Hold a stepper motor (1.1 kg, 1.7 N m) in line with a ball screw at y 0, z 43. Measure x from the base's end face, y from its centre, z from the bench.

- Motor, at negative x: 38.1 pilot, M4 screws on a 47.14 square, shaft 21 long. The coupling's hub spans x −3 to 8 and allows 0.15 offset.
- Base: end face up to z 20; seats at z 25, y ±58 to ±80, M5 at x 9, 27, y ±69.5; 4 mm dowel, 5 proud, at x 18, y −69.5.
- Upright D-sub plug facing the motor side, y 46, z 48, posts 25 apart. Its board, y 30.5 to 57.5 and 35 high, stands 7 behind the plug's flange and must not form a nip with the coupling.
- The motor's lead passes through with its 11 x 5 plug.
- A guard takes two M4 a side, z 20 and 60.

Payloads pass at z 73. Quantity: 200 yearly.

The 21 mm shaft and the hub's place settle the plate at 12 mm: the shaft then ends at x 9, just through the hub. The bracket is milled from 6061-T6 bar, since plate, lugs and pockets in one piece keep the motor's bore true to its seats.

The plate bears on the base's end, and two lugs, 34 mm long, stand on the seats. The dowel enters a slot along the travel, so it sets only the sideways place while the end face sets x. The 38.15 mm pilot bore is held to 0.03 mm from these faces, well inside the coupling's 0.15 mm.

The board lies in a pocket 7 mm deep, below the plate's face, so no wall of it stands beside the coupling. Behind the plug the pocket deepens to leave 1.5 mm. A 16 x 7 mm window passes the motor's lead with its plug on. The plate reaches from z 1 to 71, under the payload, and its top slopes down at both ends.

The part in build123d (millimetres):

```python
"""Short motor bracket."""

import math
from dataclasses import dataclass
from functools import cache
from build123d import *

@dataclass(frozen=True)
class Stage:
    name: str
    origin: tuple
    length: float  # of the base
    stroke: float
    grams: float
    carriage: float  # length along the travel
    at: float
    feet: tuple  # the clamps slide to wherever the bench has a hole
    rail_screws: int
    rail_h: float
    guide_h: float  # rail's underside to the block's top
    guide_gap: float  # rail's underside to the block's underside
    guide_w: float
    guide_steel: float  # length of the block's steel body
    guide_l: float  # length over the end seals
    guide_x: float  # from the carriage's middle
    guide_holes: tuple  # along the block
    bracket_w: float
    bracket_z: tuple  # the motor plate's lower and upper edge

    @property
    def seat(self):
        return CARRIAGE_Z - self.guide_h

    @property
    def rail_l(self):
        return RAIL_PITCH * (self.rail_screws - 1) + 2 * RAIL_END

    @property
    def far_x(self):
        return self.length - FAR_L

    @property
    def travel(self):
        first = FIXED_X + FIXED_L + BUFFER_H + self.carriage / 2 - self.at
        return [first, first + self.stroke + 2 * RESERVE]


SHORT = Stage("Short", origin=(0, 0, 0), length=900, stroke=600, grams=20000, carriage=150, at=440, feet=tuple(range(50, 900, 200)), rail_screws=13, rail_h=15.5,
              guide_h=28, guide_gap=6, guide_w=42, guide_steel=29, guide_l=50, guide_x=39, guide_holes=(0,), bracket_w=173, bracket_z=(1, 71))
AXIS_Z = 43  # screw and motor
RESERVE = 12
LEAD_IN = 0.5  # at bores and spigots
PITCH = {3: 0.5, 4: 0.7, 5: 0.8, 6: 1}
CORE = {3: 2.5, 4: 3.3, 5: 4.2, 6: 5}
CLEAR = {3: 3.4, 4: 4.5, 5: 5.5, 6: 6.6}
SINK = {3: 6, 4: 8, 5: 9.5, 6: 11}
POINT = 140  # carbide drills
UNDER_TAP = 3  # pitches drilled past a blind thread
RAIL_PITCH = 60
RAIL_END = 23
CARRIAGE_Z = 53
BUFFER_H = 8
FIXED_X = 42
FIXED_L = 30
FAR_L = 20
DOWEL_D, DOWEL_L, DOWEL_DEPTH = 4, 12, 7
DOWEL_SLOT_L = 6
DOWEL_SLIP = 0.03
DOWEL_SOCKET = DOWEL_L - DOWEL_DEPTH + 1
MOTOR_HOLES = 47.14
PLATE_T, PILOT_BORE, PLATE_CORNER = 12, 38.15, 3
PLATE_SLOPE = (26, 5)  # the short plate's top falls away at each end
LUG_L, LUG_Y, LUG_TOP, LUG_HOLES_X = 34, (59, 80), 42, (9, 27)
LUG_DOWEL = (sum(LUG_HOLES_X) / 2, -sum(LUG_Y) / 2)  # in a slot under the near lug, it puts the motor on the screw's line
SCREW_SEAT_Z = 32  # under the heads of the rail and lug screws
EAR_Z, EAR_THREAD = (20, 60), 8  # the coupling cover's screws, two a side
DSUB_Y, DSUB_Z, DSUB_POSTS, DSUB_WALL = 46, 48, 25, 1.5  # DE-9 to IEC 60807-3, mounted from behind
DSUB_CUT, DSUB_CUT_R = (11, 20), 3
DSUB_POCKET_W = 16
DSUB_HOLE = 3.2
POCKET_DEPTH, POCKET_PLAY = 7, 0.5  # the junction board lies sunk in the plate, so that no wall stands beside the coupling
LEAD_WINDOW, LEAD_WINDOW_R, LEAD_WINDOW_AT = (16, 7), 3, (38, 24)  # passes the motor's lead with its plug on
BOARD_X = (-15.5, 11.5)
BOARD_H = 35
BOARD_R = 5
DOWN = (Align.CENTER, Align.CENTER, Align.MAX)
BOTH = (-1, 1)


def turned(*outline):
    """A body of revolution about z from (radius, z) corners."""
    with BuildPart() as body:
        with BuildSketch(Plane.XZ):
            with BuildLine():
                Polyline(*outline, close=True)
            make_face()
        revolve(axis=Axis.Z)
    return body.part


def point(d):
    return d / 2 / math.tan(math.radians(POINT / 2))


def drilled_depth(m, thread):
    return thread + UNDER_TAP * PITCH[m]


@cache
def tapped(m, thread):
    """A blind tapped hole that goes down from z = 0."""
    depth = drilled_depth(m, thread)
    return turned((0, 0), (m / 2, 0), (m / 2, -thread), (CORE[m] / 2, -thread), (CORE[m] / 2, -depth), (0, -depth - point(CORE[m])))


def blind_slot(length, width, depth):
    """It lies along x and goes down from z = 0, with a lead-in."""
    with BuildPart() as slot:
        with BuildSketch():
            SlotOverall(length, width)
        extrude(amount=-depth)
        with BuildSketch():
            SlotOverall(length + 0.6, width + 0.6)
        extrude(amount=-0.3, taper=45)
    return slot.part


def dowel_slot():
    return blind_slot(DOWEL_SLOT_L, DOWEL_D + DOWEL_SLIP, DOWEL_SOCKET)


def mouth(d):
    """The lead-in of a bore that goes down from z = 0."""
    return turned((0, 0), (d / 2 + LEAD_IN, 0), (d / 2, -LEAD_IN), (0, -LEAD_IN))


def rounded(corners):
    """A face from corners (u, v) or (u, v, radius)."""
    with BuildSketch() as face:
        Polygon(*[c[:2] for c in corners], align=None)
        for u, v, radius in (c for c in corners if len(c) > 2):
            fillet(face.vertices().sort_by_distance((u, v, 0))[0], radius)
    return face.sketch


def backward(x, y=0, z=0):
    return Plane((x, y, z), x_dir=(0, -1, 0), z_dir=(-1, 0, 0)).location


def sideways(x, y, z):
    """A place whose z looks outward, to the side on which y lies."""
    return Plane((x, y, z), x_dir=(1, 0, 0), z_dir=(0, math.copysign(1, y), 0)).location


def square(side):
    return [(u * side / 2, v * side / 2) for u, v in ((-1, -1), (1, -1), (1, 1), (-1, 1))]


LUG_HOLES = [(x, side * sum(LUG_Y) / 2) for side in BOTH for x in LUG_HOLES_X]
DSUB_HOLES = [(0, side * DSUB_POSTS / 2) for side in BOTH]
POCKET_AT, POCKET_R = (DSUB_Y + sum(BOARD_X) / 2, DSUB_Z), BOARD_R + POCKET_PLAY
POCKET = (BOARD_X[1] - BOARD_X[0] + 2 * POCKET_PLAY, BOARD_H + 2 * POCKET_PLAY)
DSUB_POCKET = (DSUB_POCKET_W, POCKET[1])


def plate_outline(stage):
    y, (low, top), c = stage.bracket_w / 2, stage.bracket_z, PLATE_CORNER
    half = [(y, low), (y, top - PLATE_SLOPE[1]), (y - PLATE_SLOPE[0], top)] if stage is SHORT else [(y - c, low), (y, low + c), (y, top - c), (y - c, top)]
    return half + [(-u, v) for u, v in half[::-1]]


stage = SHORT

with BuildPart() as part:
    with BuildSketch(Plane.YZ):
        add(rounded(plate_outline(stage)))
        with Locations((0, AXIS_Z)):
            Circle(PILOT_BORE / 2, mode=Mode.SUBTRACT)  # NEMA 23 pilot and bolt square
            with Locations(*square(MOTOR_HOLES)):
                Circle(4 / 2, mode=Mode.SUBTRACT)
        with Locations(LEAD_WINDOW_AT):
            RectangleRounded(*LEAD_WINDOW, LEAD_WINDOW_R, mode=Mode.SUBTRACT)
        with Locations((DSUB_Y, DSUB_Z)):
            RectangleRounded(*DSUB_CUT, DSUB_CUT_R, mode=Mode.SUBTRACT)
            with Locations(*DSUB_HOLES):
                Circle(DSUB_HOLE / 2, mode=Mode.SUBTRACT)
    extrude(amount=-PLATE_T)
    with BuildSketch(Plane.YZ):
        with Locations(*[(side * sum(LUG_Y) / 2, stage.seat) for side in BOTH]):
            Rectangle(LUG_Y[1] - LUG_Y[0], LUG_TOP - stage.seat, align=(Align.CENTER, Align.MIN))
    extrude(amount=LUG_L)
    with BuildSketch(Plane.YZ):
        with Locations(POCKET_AT):
            RectangleRounded(*POCKET, POCKET_R)
    extrude(amount=-POCKET_DEPTH, mode=Mode.SUBTRACT)
    with BuildSketch(Plane.YZ):
        with Locations((DSUB_Y, DSUB_Z)):
            RectangleRounded(*DSUB_POCKET, POCKET_R)
    extrude(amount=DSUB_WALL - PLATE_T, mode=Mode.SUBTRACT)
    with Locations(backward(-PLATE_T, 0, AXIS_Z)):
        add(mouth(PILOT_BORE), mode=Mode.SUBTRACT)
    with Locations(*[(x, y, LUG_TOP) for x, y in LUG_HOLES]):
        Cylinder(SINK[5] / 2, LUG_TOP - SCREW_SEAT_Z, align=DOWN, mode=Mode.SUBTRACT)
        Cylinder(CLEAR[5] / 2, LUG_TOP - stage.seat, align=DOWN, mode=Mode.SUBTRACT)
    with Locations(Location((*LUG_DOWEL, stage.seat), (180, 0, 0))):
        add(dowel_slot(), mode=Mode.SUBTRACT)
    with Locations(*[sideways(-PLATE_T / 2, side * stage.bracket_w / 2, z) for side in BOTH for z in EAR_Z]):
        add(tapped(4, EAR_THREAD), mode=Mode.SUBTRACT)

result = part.part
```
